Please draw the fork from which our robot's squeegee trails. It hangs under a 5 mm stainless plate that turns on a vertical axis. Datum is the plate's underside on that axis; the plate is 48.8 mm wide and reaches 22 mm ahead.

Two 10 mm cross pins go through the fork on the axis, 17.8 and 49.8 mm down. The upper one carries an arm, 42 mm wide over its bushes and 20 mm high, that extends 12 mm ahead of the pin; the lower one a rod end of 26 mm diameter with spacers, also 42 mm wide. Both run backwards and tilt by about 9° up and down.

When the blades snag, the lower pin is pulled back with 750 N and the upper one pushed forward with 350. If only a blade's end catches, the arm twists the fork about the vertical axis with 64 N m. Floor water splashes it all day. We build 200 a year.

Arm and rod need a fork that is open to the rear and stiff against twist. I bend a U from 3 mm stainless 304: two cheeks, and a web at the front whose inner face is 19 mm ahead of the pins, more than 5 mm clear of the arm as it tilts. The top edge is straight, to weld under the plate.

Inside it is 42.8 mm wide, 0.8 more than the arm, because bent sheet scatters. The cheeks run 14 mm behind the pins and 12 mm below the lower one. The 10.2 mm pin holes are drilled, and a gooseneck punch makes the second bend past the first cheek.

A full snag puts 750 × 49.8 − 350 × 17.8 = 31 N m on the top edge. Two cheeks, each 36 x 3 mm, take it at 24 MPa. The twist pushes one cheek and pulls the other with 1.4 kN at the upper pin: 25 N m each, or 38 MPa.

The part in build123d (millimetres):

```python
"""Swivel yoke. The origin lies on the vertical axis at floor level, 93.8 mm below the plate's underside; y points ahead and z up."""

import math
from build123d import *

CUT, KEEP = Mode.SUBTRACT, Mode.INTERSECT
BEAM_Z = 100
END_PLAY = 0.8  # takes up the scatter of a bent fork's width
PIN_D = 10
FORK = 42 + END_PLAY
SWIVEL_Z = (BEAM_Z - 6.2, BEAM_Z - 1.2)
ARM_PIN_Z = (44, 76)


def across(axis, at):
    """The sketch plane across an axis. Its coordinates are (y, z) for x, (x, z) for y and (x, y) for z."""
    if isinstance(axis, Plane):
        return axis.offset(at)
    return {"x": Plane.YZ.offset(at), "y": Plane.XZ.offset(-at), "z": Plane.XY.offset(at)}[axis]


def outline(corners):
    """A face through corners (u, v) or (u, v, radius)."""
    edges, ends = [], []
    for before, corner, after in zip([corners[-1], *corners], corners, [*corners[1:], corners[0]]):
        at = Vector(*corner[:2])
        a, b = ((Vector(*p[:2]) - at).normalized() for p in (before, after))
        radius, half = corner[2] if len(corner) > 2 else 0, math.radians(a.get_angle(b)) / 2
        ends.append([at + way * radius / math.tan(half) for way in (a, b)])
        if radius:
            edges.append(Edge.make_three_point_arc(ends[-1][0], at + (a + b).normalized() * radius * (1 / math.sin(half) - 1), ends[-1][1]))
    edges += [Edge.make_line(p[1], q[0]) for p, q in zip(ends, [*ends[1:], ends[0]]) if (p[1] - q[0]).length > 1e-5]
    return Face(Wire.combine(edges)[0])


def prism(axis, corners, start, end, mode=Mode.ADD):
    """Extrudes an outline along an axis."""
    face = outline(corners) if isinstance(corners, list) else corners
    return extrude(across(axis, min(start, end)) * face, abs(end - start), dir=axis.z_dir if isinstance(axis, Plane) else [axis == k for k in "xyz"], mode=mode)


def rods(axis, spots, diameter, start, end, mode=Mode.ADD):
    return prism(axis, Sketch([Pos(*spot) * Face(Wire.make_circle(diameter / 2)) for spot in spots]), start, end, mode)


def holes(axis, spots, diameter, start=-700, end=700):
    return rods(axis, spots, diameter, start, end, CUT)


def shifted(path, by, closed=False):
    """A path moved to its left, with mitred corners."""
    points, out = [Vector(*p[:2]) for p in path], []
    for k, p in enumerate(points):
        legs = [(points[(i + 1) % len(points)] - points[i]).normalized() for i in (k - 1, k) if closed or 0 <= i < len(points) - 1]
        a, b = (Vector(-leg.Y, leg.X) for leg in (legs[0], legs[-1]))
        q = p + (a + b) * by / (1 + a.dot(b))
        radius = path[k][2] if len(path[k]) > 2 else 0
        out.append((q.X, q.Y, radius and radius - math.copysign(1, legs[0].cross(legs[-1]).Z) * by))
    return out


def folded(axis, path, thick, start, end, inside=1.5):
    """Extrudes bent sheet that lies to the left of a path; the inside radius is given in thicknesses."""
    middle = [(u, v, (inside + 0.5) * thick * (0 < k < len(path) - 1)) for k, (u, v, _) in enumerate(shifted(path, thick / 2))]
    return prism(axis, shifted(middle, -thick / 2) + shifted(middle, thick / 2)[::-1], start, end)


half, foot = FORK / 2 + 3, ARM_PIN_Z[0] - 12
with BuildPart() as yoke:
    folded("z", [(half, -14), (half, 22), (-half, 22), (-half, -14)], 3, foot, SWIVEL_Z[0])
    prism("x", [(-14, foot, 8), (23, foot), (23, SWIVEL_Z[0]), (-14, SWIVEL_Z[0])], -30, 30, KEEP)
    holes("x", [(0, z) for z in ARM_PIN_Z], PIN_D + 0.2)

result = yoke.part
```
